- Shelf on which ten solder ribbons are fluxed and straightened.
- Datum: middle of the ten ribbons across the bench; x against their travel; heights from the deck.
- Carried by two side frames, 20 mm thick, centred at ±295, with seats at height 138. Each has M5 threads at x -54 and +20. Beyond x +43 the frames rise higher.
- On top, a flux trough 40 x 440 mm, centred at x -48, with M5 threads in its foot at ±210.
- Also on top, two roller holders 66 x 16 mm, centred at x +9 and ±218, with M5 threads in their feet 20 mm each side of centre.
- Load: 2.6 kg of equipment; ribbons pull with 40 N along x.
- Flux drips. 20 machines a year need one each.

Flat stock does the whole job here: the shelf only has to hold three units level between two frames. I saw it from 6061-T6 bar and anodise it against the flux.

It runs from x -70 to +42, so trough and holders stand fully on it and 1 mm stays free before the frames' raised part. Its length of 610 mm covers both frames to their outer faces.

Thickness follows from sag. Equipment and plate weigh about 44 N over a free span of 570 mm. At 10 mm thick, I = 112 x 10³ / 12 = 9,300 mm⁴, and the middle sinks about 0.2 mm. At 6 mm it would sink over 0.6.

All ten holes are 5.5 mm. Four take screws down into the frames, with their heads sunk in counterbores 5 mm deep. Six take screws from below into trough and holders, so no screw head lies in the flux.

The model, in CadQuery:

```python
"""Bench plate."""

import cadquery as cq

CLEARANCE = 5.5  # M5
COUNTERBORE = 10


def grid(xs, ys):
    return [(x, y) for x in xs for y in ys]


def both(half, middle=0):
    return middle - half, middle + half


BENCH_HALF = 305
BENCH_FRAME_T = 20
BENCH_H = 138
BENCH_T = 10
BENCH_X = (-70, 42)
BENCH_TOP = BENCH_H + BENCH_T
BENCH_SCREWS = grid((-54, 20), both(BENCH_HALF - BENCH_FRAME_T / 2))
CHEEK_X = 9
CHEEK_IN = 210
CHEEK_T = 16
CHEEK_SCREWS = grid(both(20, CHEEK_X), both(CHEEK_IN + CHEEK_T / 2))
POT_X = -48
POT = (40, 440, 40)
POT_SCREWS = grid([POT_X], both(POT[1] / 2 - 10))


result = (
    cq.Workplane("XY", origin=(sum(BENCH_X) / 2, 0, BENCH_H))
    .box(BENCH_X[1] - BENCH_X[0], 2 * BENCH_HALF, BENCH_T, centered=(True, True, False))
    .faces(">Z")
    .workplane(origin=(0, 0, BENCH_TOP))
    .pushPoints(BENCH_SCREWS)
    .cboreHole(CLEARANCE, COUNTERBORE, BENCH_T - 5)
    .pushPoints(CHEEK_SCREWS + POT_SCREWS)
    .hole(CLEARANCE)
)
```
